Between a furnace's hot casing lid, about 200 °C by estimate, and its top cover, which should stay below 60 °C, we want a shield.

Origin on the bench under the middle of the front; y back, z up, mm. The lid's top is at z 408, with screws of 4.2 mm at x ±171, y 124 and 270. The cover's underside is at z 429. Its side folds, inside faces x ±153, hang down to z 414, and its rear fold is at y 388. The cover has a ring of 6 mm slots: front row y 86 to 110, rear row y 332 to 356, outer columns at x ±130.5.

Live heater terminals stick out behind the casing from y 306 to 345. No rod or drip that comes straight down through a slot may reach them. Fan air rises behind the casing and should sweep forward over the lid. The shield bears only its own weight. Our brake's shortest flange is six thicknesses. Make 1,000 a year.

A single sheet splits the 21 mm between lid and cover into two air layers, 11 mm below it and 9 mm above. It is 1 mm stainless 430, laser-cut and bent, which needs no coating at this heat.

The sheet runs from y 112 to 378. In front it stops 2 mm behind the first row of slots, so the air that has swept the lid can leave there. At the rear it reaches 33 mm past the terminals and covers them from the slots above. The rear edge turns up by 7 mm, just over the brake's minimum of 6. This leaves only 3 mm below the cover, so most of the air from behind goes under the shield. It also keeps drips from running off toward the terminals.

Four legs, each 20 mm wide, carry it. They pass little heat and leave the sides open to the air. Their 5.8 mm holes allow for the scatter of the four bends between the left and right screws.

CAD program (build123d, mm):

```python
"""Heat shield."""

from build123d import *

SKIN = 1
FLANGE_X = 180
SHIELD_X, SHIELD_Y, SHIELD_END, SHIELD_Z, SHIELD_LIP, SHIELD_FOOT, LID_YS = 149, 112, 378, 419, 7, 20, (124, 270)
CLEAR = 4.8
MID_Z = 281
MOUTH_H = 132
BOARD, THIN_BOARD, HEATER_T = 25, 20, 15
INNER_H = MOUTH_H + 2 * (HEATER_T + BOARD)
OUTER_H = INNER_H + 2 * THIN_BOARD
CASE_TOP = MID_Z + OUTER_H / 2
UP = (0, 0, 1)
BOTH = (-1, 1)


def seats(points, way):
    """Places for fasteners and fittings: z points along way, out of the work."""
    return [Plane(p, x_dir=(0, 1, 0) if way[0] else (1, 0, 0), z_dir=way).location for p in points]


LID_SCREWS = seats([(s * (FLANGE_X - 9), y, CASE_TOP + 2 * SKIN) for s in BOTH for y in LID_YS], UP)


def holes(places, d, reach=7):
    with Locations(*places):
        Cylinder(d / 2, 2 * reach, mode=Mode.SUBTRACT)


def prism(plane, corners, start, end, rounds=()):
    """A polygon drawn out along the plane's axis; rounds pairs corners with their radii."""
    way = sum(plane.z_dir)
    with BuildPart() as solid:
        with BuildSketch(plane.offset(way * start)) as outline:
            Polygon(*corners, align=None)
            for corner, radius in rounds:
                fillet(outline.vertices().sort_by_distance(corner)[0], radius)
        extrude(amount=end - start, dir=plane.z_dir * way)
    return solid.part


def folded(plane, corners, start, end, t=SKIN, r=None):
    """Bent sheet: the corners trace one face, and the metal lies on their left."""
    face = [Vector(corner) for corner in corners]
    lefts = [Vector(a.Y - b.Y, b.X - a.X).normalized() for a, b in zip(face, face[1:])]
    back = [p + (a + b) * (t / (1 + a.dot(b))) for p, a, b in zip(face, [lefts[0], *lefts], [*lefts, lefts[-1]])]
    rounds = []
    for p, q, a, b in zip(face[1:], back[1:], lefts, lefts[1:]):
        outside, inside = (p, q) if a.cross(b).Z > 0 else (q, p)
        rounds += [(outside, (r or t) + t), (inside, r or t)]
    return prism(plane, [*face, *back[::-1]], start, end, rounds)


foot = [(FLANGE_X, CASE_TOP + SKIN), (SHIELD_X, CASE_TOP + SKIN), (SHIELD_X, SHIELD_Z)]
with BuildPart() as shield:
    add(folded(Plane.YZ, [(SHIELD_Y, SHIELD_Z), (SHIELD_END, SHIELD_Z), (SHIELD_END, SHIELD_Z + SHIELD_LIP)], SKIN - SHIELD_X, SHIELD_X - SKIN))
    for y in LID_YS:
        add(folded(Plane.XZ, [(-x, z) for x, z in foot] + foot[::-1], y - SHIELD_FOOT / 2, y + SHIELD_FOOT / 2))
    holes(LID_SCREWS, CLEAR + 1)

result = shield.part
```
